The door of a bench machine slides straight up, 520 mm, balanced by two gas struts. This part is the upper cross member of its frame.

- **Datum:** the middle of the part; x runs along the door.
- **In front:** a 5 mm acrylic pane under a 4 mm plastic skin, held by six M4 screws, 240 mm apart, at mid-height.
- **Behind:** two upright stiles, 9.5 mm thick and centred at x = ±700. Their front faces lie 28.6 mm behind the pane's rear face. Each takes two M5 screws, 16 mm apart.
- **Ends:** strut eyes 10 mm wide for an 8 mm pin, centred at x = ±735 and at mid-height. The strut's 28 mm tube begins 20 mm below the pin.
- **Load:** at worst the whole door, about 17 kg or 167 N, spread along the length; each strut pushes up with 78 to 87 N.
- **Surroundings:** 10 to 30 °C, wiped with 70% ethanol.
- **Yearly number:** 300.

This member joins everything that holds the door up, and all its joints are threads in plain faces. A solid bar of 6061 aluminium, sawn to 1,460 mm, drilled, tapped and anodised, does that at 300 a year. A thin tube would have no metal for the strut pins in its ends.

The section is 28.575 mm deep, which fills the space between pane and stiles, and 25.4 mm high. If it carried the whole door alone between the strut eyes, 1,470 mm apart, it would sag 5 x 167 x 1,470³ / (384 x 69,000 x 39,000) = 2.6 mm. Skin and pane stiffen it further.

The height also leaves 7.3 mm between the bar's underside and the top of each strut tube, which reaches in under the bar's end.

Each end has an M8 thread at its centre, with 8.7 mm of metal above and below. The thread's hole is 14.4 mm deep and stops 5 mm short of the nearest stile screw. The pin screws in 10 mm.

The part in build123d (millimetres):

```python
"""Upper bar, drawn in its place on the shut door: the origin is the middle of the door's face at floor level, y runs backward and z up. The bar's middle is at (0, 31.3, 772)."""

from typing import NamedTuple
from build123d import *

UP = (0, 0, 1)
RIGHT = (1, 0, 0)
FRONT = (0, -1, 0)
BACK = (0, 1, 0)
PITCH = {3: 0.5, 4: 0.7, 5: 0.8, 6: 1, 8: 1.25}
CAP = "ISO4762"
BUTTON = "ISO7380"
SET = "ISO4026"


class Screws(NamedTuple):
    """A hole series: like screws, and the seats of their heads."""
    kind: str
    d: int
    length: float
    seats: list

    def on(self, *places):
        return self._replace(seats=[place * seat for place in places for seat in self.seats])


class Guide(NamedTuple):
    """A profile rail and its ball carriage."""
    width: float
    height: float
    pitch: float
    screw: int
    sink: float
    top: float
    gap: float
    block: tuple
    holes: tuple
    deep: float

    def rail_screws(self, rail, length):
        return Screws(CAP, self.screw, length, seats(UP, row(self.pitch, int((rail - 12) // self.pitch) + 1), 0, self.height - self.sink))

    def carriage_screws(self, plate, length):
        return Screws(CAP, self.screw, length, seats(UP, pair(self.holes[0] / 2), pair(self.holes[1] / 2), self.top + plate))


def pair(half, about=0):
    return (about - half, about + half)


def row(pitch, count, about=0):
    return tuple(about + pitch * (k - (count - 1) / 2) for k in range(count))


def facing(way, at, x_dir=None):
    return Location(Plane(at, x_dir or (BACK if way[0] else RIGHT), way))


def seats(way, *xyz):
    xs, ys, zs = (v if isinstance(v, tuple) else (v,) for v in xyz)
    return [facing(way, (x, y, z)) for x in xs for y in ys for z in zs]


HERE, HALF_TURN = Location(), Rot(0, 0, 180)
DEPTH = 810
PLATE = 12.7
PANE = 5
BAR = 50.8
RAIL_15 = Guide(15, 15, 60, 4, 5.3, 28, 4.3, (61.4, 34), (26, 26), 5)
BASE_Z = 25
BASE_H = 88.9
DECK_LOW = BASE_Z + BASE_H
DECK_Z = DECK_LOW + PLATE
FRONT_POST_Y = -296.5
SKIN = 4
DOOR_AT = Pos(0, -DEPTH / 2, 0)
RECESS_DEEP = 8
GRIP_Z = 193
UPPER_BAR_Z = 772
DOOR_BAR_Y, DOOR_BAR = RECESS_DEEP + SKIN + PANE, (28.575, 25.4)
UPPER_BAR_L = 1460
STILE_Y = DOOR_BAR_Y + DOOR_BAR[0]
STILE_T = FRONT_POST_Y - BAR / 2 - RAIL_15.top + DEPTH / 2 - DOOR_BAR_Y - DOOR_BAR[0]
STILE_X = 700
UPPER_SCREWS, LOWER_SCREWS = (Screws(BUTTON, 4, 20, seats(FRONT, row(240, 6), y, z)) for y, z in ((RECESS_DEEP, UPPER_BAR_Z), (RECESS_DEEP + PANE, GRIP_Z)))
STILE_SCREWS = Screws(BUTTON, 5, 20, seats(BACK, pair(8), STILE_Y + STILE_T, (GRIP_Z, UPPER_BAR_Z)))
STRUT_X = UPPER_BAR_L / 2
STRUT_Y = DOOR_BAR_Y + DOOR_BAR[0] / 2 - DEPTH / 2
STRUT_PIN_Z = 20
STRUT_EYE = 10
STRUT_L = UPPER_BAR_Z - DECK_Z - STRUT_PIN_Z
STRUT_BLOCKS = [Pos(STRUT_X, STRUT_Y, DECK_Z), Pos(-STRUT_X, STRUT_Y, DECK_Z) * HALF_TURN]
STRUT_PIN = Screws(CAP, 8, 20, [facing(RIGHT, (STRUT_EYE, 0, STRUT_PIN_Z))])


def block(x, y, z, mode=Mode.ADD):
    with Locations((min(x), min(y), min(z))):
        Box(*(abs(b - a) for a, b in (x, y, z)), align=Align.MIN, mode=mode)


def rod(d, span, places=(HERE,), mode=Mode.ADD):
    with Locations(*[place * Pos(0, 0, sum(span) / 2) for place in places]):
        Cylinder(d / 2, abs(span[1] - span[0]), mode=mode)


def bore(d, span, places=(HERE,)):
    rod(d, span, places, Mode.SUBTRACT)


def tap(*series):
    for s in series:
        bore(s.d, (-s.length - 3.5 * PITCH[s.d], 10 * (s.kind == SET)), s.seats)


STRUT_TOP_PINS = STRUT_PIN.on(*[DOOR_AT.inverse() * place * Pos(0, 0, STRUT_L) for place in STRUT_BLOCKS])


def door_bar(length, z, *series):
    with BuildPart() as bar:
        block(pair(length / 2), (DOOR_BAR_Y, STILE_Y), pair(DOOR_BAR[1] / 2, z))
        tap(STILE_SCREWS.on(Pos(-STILE_X, 0), Pos(STILE_X, 0)), *series)
    return bar.part


result = door_bar(UPPER_BAR_L, UPPER_BAR_Z, UPPER_SCREWS, STRUT_TOP_PINS)
```
